Where the stem of a hand-turned gas valve leaves its body, a PTFE packing ring seals it. The part wanted presses on that packing and can be drawn up as the ring settles. Heights are measured outward from the packing's outer face.

- Packing: 15 mm outside, 12 mm inside, 4 mm long, in a 15 mm bore.
- Body: M16 x 1 internal thread from 0 to 8 mm, where the boss ends.
- Stem: 12 mm, turning a quarter turn inside the part without rubbing.
- Lever: underside at 16 mm. Its stop tab circles at 14 mm from the axis.
- Gas at 24 bar on test pushes the packing outward with 153 N.
- Outdoors, on a valve at -40 to 200 °C; adjusted with an ordinary spanner.
- 3,000 needed yearly.

Everything here is round except the spanner flats, so I turn it from 17 mm hexagon bar in 304. Gas doesn't reach it unless the packing leaks, so it needn't match the wetted steel.

The nose is 14.8 mm across, which lets it follow the packing down into its 15 mm bore. When first fitted, the hexagon stands 2 mm above the boss, and that is the take-up for a packing that settles.

The bore of 12.2 mm leaves 0.1 mm all round the stem: no rubbing, and little room for PTFE to creep out. Behind the thread a 2 mm relief at 14.5 mm gives the tool its run-out.

Overall length is 15 mm, 1 mm short of the lever. The hexagon's corners reach 9.8 mm from the axis, well inside the circling tab.

The model, in FreeCAD:

```python
"""Gland nut."""

from math import cos, radians, sin

import FreeCAD as App
import Part
from FreeCAD import Vector

GLAND_M = 16
GLAND_ROOT = 14.5
GLAND_RELIEF = 2
BOX_D = 15
STEM_HOLE = 12.2
GLAND_L, GLAND_NOSE, GLAND_H, GLAND_AF = 10, 3.5, 5, 17


def section(*points):
    """Half section through (diameter, z) points, to revolve about z."""
    half = [Vector(d / 2, 0, z) for d, z in points]
    return Part.Face(Part.makePolygon(half + half[:1]))


def hexagon(af, z):
    r = af / 2 / cos(radians(30))
    flats = [Vector(r * cos(radians(60 * i)), r * sin(radians(60 * i)), z) for i in range(6)]
    return Part.Face(Part.makePolygon(flats + flats[:1]))


corners, relief, top = GLAND_AF / cos(radians(30)), GLAND_L - GLAND_RELIEF, GLAND_L + GLAND_H

# The corner chamfers drop 0.9 at the hexagon's corners; their cones run on to meet at mid-height
chamfer_d = GLAND_AF - 0.4
meet_d = chamfer_d + (corners - chamfer_d) * (GLAND_H / 2) / 0.9

gland = section((0, 0), (BOX_D - 0.2, 0), (BOX_D - 0.2, GLAND_NOSE - 0.6), (GLAND_M, GLAND_NOSE), (GLAND_M, relief),
                (GLAND_ROOT, relief), (GLAND_ROOT, GLAND_L), (chamfer_d, GLAND_L),
                (meet_d, GLAND_L + GLAND_H / 2), (chamfer_d, top), (0, top))
gland = gland.revolve(Vector(0, 0, 0), Vector(0, 0, 1), 360)
gland = gland.common(hexagon(GLAND_AF, 0).extrude(Vector(0, 0, top)))
gland = gland.cut(Part.makeCylinder(STEM_HOLE / 2, top + 2, Vector(0, 0, -1)))

result = gland.removeSplitter()
Part.show(result)
```
